Under a benchtop robot's deck, one carrier must hold the electrics clear of spills that fall through slots 230 mm either side of centre; 200 a year. From the centre of the deck's underside (x right, y rear, mm), five M4 pillars end 80 down at (−158, 113), (−25, 202), (100, 202), (0, −29) and (104, −29), and the carrier takes a supply with M3 holes 105 × 77 about (40, 30), a board on M3 standoffs pressed into 4.2 mm holes 130 × 66 about (−115, 167.5), M4 earth studs at (170, 60) and (170, 88), and a snap-in C14 inlet, body 27.1 × 31.1, facing rearward at (140, 212.5), 56.3 down, pushed with 50 N. Bearings hang to 42 down, a motor's belt, 6 wide, runs rearward from y = 133 at x = 18.5, 24.5 to 38 down, a cover's floor lies 90 down, a moving cable leaves leftward at y = 45, 77 down, and a driver must reach screws above (19, 119), (19, 147) and (140, 92) from below.

Everything here stands on one level except the inlet, which faces rearward. A folded sheet does both, so I laser-cut and bend 1.9 mm 5052-H32. It stays bare, so the earth studs touch metal.

The side walls are at x = ±192 mm, 38 mm from the slots, and 28 mm high. They keep splashes off and pass almost 12 mm under the bearings. The floor hangs 8 mm above the cover, clear of liquid lying there.

The front left corner carries nothing and is cut away, and the left wall starts at y = 62 mm, so the moving cable leaves without crossing a wall. Three 12 mm holes let a driver through to the screws above. At (19, 119) and (140, 92) it goes straight up, but straight below (19, 147) the motor's belt would be in its way. The hole for that screw is therefore at (46, 147), from where a ball-ended 3 mm key, tilted 20°, passes almost 2 mm beside the belt.

The inlet snaps into a 27.5 × 31.5 mm window in a rear tab 56 mm wide and 48 mm high. Beside the window 28.5 mm of sheet remains, with a modulus of 17 mm³. A 50 N push 15.8 mm above its lower edge gives 50 × 15.8 / 17 = 46 MPa, well below yield.

The part in build123d (millimetres):

```python
"""Chassis. Carries the electrics under the closed middle of the deck and clear of the cover's floor; its sides keep splashes off.

The part's x and y are the brief's; its z = 0 is the sheet's underside, 81.9 below the deck's underside.
DECK_Z, UNDER, CHASSIS_Z and INLET_Z are heights above the bench.
"""

from build123d import *

UP = (0, 0, 1)
DOWN = (0, 0, -1)
RIGHT = (1, 0, 0)
CUT = Mode.SUBTRACT
CLEAR = {2.5: 2.9, 3: 3.4, 4: 4.5, 8: 9}
NEST_PITCH = 104
DECK_T = 12.7
DECK_Z = 135
UNDER = DECK_Z - DECK_T
PAN_T = 1.9
PAN_BEND = 2
CHASSIS_X, CHASSIS_Y, CHASSIS_NOTCH, CHASSIS_WALL, CHASSIS_TAB, CHASSIS_DROP = 192, (-38, 212.5), (-85, 62), 28, (56, 48), 80
CHASSIS_Z = UNDER - CHASSIS_DROP
INLET_X = 140
INLET_Z = 66
SUPPLY_X = 40
SUPPLY_Y = 30
BOARD_X = -115
BOARD_Y = 167.5
BOARD_W = 140
BOARD_L = 90
BOARD_LIFT = 8
GANTRY_Y = -86
Y_RANGE = (-21, 237)
SADDLE_L = 60
HANGER_W = 22
SHAFT_Y, IDLER_Y = (GANTRY_Y + end + s * (SADDLE_L + HANGER_W) / 2 for end, s in zip(Y_RANGE[::-1], (1, -1)))
Y_MOTOR_Y = SHAFT_Y - 59


def at(points, way=UP, x=None):
    """Places at the points, with their z along way."""
    return [Location(Plane(p, x_dir=x, z_dir=way)) for p in points]


def grid(dx, dy, z=0, nx=2, ny=2):
    return [Pos((i - (nx - 1) / 2) * dx, (j - (ny - 1) / 2) * dy, z) for j in range(ny) for i in range(nx)]


def on(frames, places):
    """Each of the places in each of the frames."""
    return [f * p for f in (frames if isinstance(frames, list) else [frames]) for p in places]


def flip(places):
    return on(places, [Rot(180, 0, 0)])


BRACKET = Pos(0, Y_MOTOR_Y, UNDER)
CHASSIS, SUPPLY, BOARD = Pos(0, 0, CHASSIS_Z - PAN_T), Pos(SUPPLY_X, SUPPLY_Y, CHASSIS_Z), Pos(BOARD_X, BOARD_Y, CHASSIS_Z - PAN_T + BOARD_LIFT)
CHASSIS_PILLARS = at([(x, y, UNDER) for x, y in ((-158, 113), (-25, 202), (100, 202), (0, -29), (NEST_PITCH, -29))], DOWN, RIGHT)
BRACKET_DECK = on(BRACKET * Pos(19, 0), flip(grid(0, 28, nx=1)))
SUPPLY_HOLES, BOARD_HOLES = grid(105, 77), grid(BOARD_W - 10, BOARD_L - 24)
EARTHS, DECK_EARTH = [Pos(170, y, CHASSIS_Z) for y in (88, 60)], at([(140, 92, UNDER)], DOWN)[0]  # the incoming earth has the first stud to itself
DRIVER_HOLES = [BRACKET_DECK[0], Pos(27, 0) * BRACKET_DECK[1], DECK_EARTH]  # the second lies aside of its screw, so that a tilted key passes the motor's belt


def span(size):
    return -size / 2, size / 2


def prism(plane, corners, ends, mode=Mode.ADD):
    """An outline of corners (u, v) or (u, v, radius), between two offsets of the plane."""
    with BuildSketch(plane.offset(ends[0])) as outline:
        Polygon(*[c[:2] for c in corners], align=None)
        for u, v, r in (c for c in corners if len(c) == 3):
            fillet(outline.vertices().sort_by_distance((u, v, 0))[0], r)
    extrude(outline.sketch, ends[1] - ends[0], dir=plane.z_dir, mode=mode)


def punch(*holes, mode=Mode.ADD):
    """For use inside a BuildSketch: a circle under each of the places."""
    for places, d in holes:
        with Locations(*[(p.position.X, p.position.Y) for p in places]):
            Circle(d / 2, mode=mode)


def chassis_faces():
    """The flat of the floor (x, y), and the inlet's cut-out in the rear tab (x, height)."""
    x, (front, back), (notch_x, notch_y), r = CHASSIS_X, CHASSIS_Y, CHASSIS_NOTCH, PAN_BEND + PAN_T
    with BuildSketch() as floor:
        Polygon((notch_x, front), (x - r, front), (x - r, back - r), (r - x, back - r), (r - x, notch_y), CHASSIS_NOTCH, align=None)
        fillet(floor.vertices().group_by(Axis.X)[1], 5)
        punch((CHASSIS_PILLARS + EARTHS, CLEAR[4]), (on(SUPPLY, SUPPLY_HOLES), CLEAR[3]), (on(BOARD, BOARD_HOLES), 4.2), (DRIVER_HOLES, 12), mode=CUT)
    with BuildSketch() as rear, Locations((INLET_X, INLET_Z - CHASSIS.position.Z)):
        RectangleRounded(27.5, 31.5, 1)
    return floor.sketch, rear.sketch


floor, rear = chassis_faces()
r, (tab_w, tab_h), (front, back) = PAN_BEND + PAN_T, CHASSIS_TAB, CHASSIS_Y
flanges = ((Plane.XZ, CHASSIS_X, CHASSIS_WALL, (r - back, -front)), (Plane.XZ.rotated((0, 0, 180)), CHASSIS_X, CHASSIS_WALL, (CHASSIS_NOTCH[1], back - r)),
           (Plane.YZ, back, tab_h, [INLET_X + x for x in span(tab_w)]))
with BuildPart() as part:
    extrude(floor, PAN_T)
    for plane, a, h, ends in flanges:
        prism(plane, [(a - r - 1, 0), (a, 0, r), (a, h), (a - PAN_T, h), (a - PAN_T, PAN_T, PAN_BEND), (a - r - 1, PAN_T)], ends)
    extrude(Plane.XZ * rear, -back, mode=CUT)

result = part.part
```
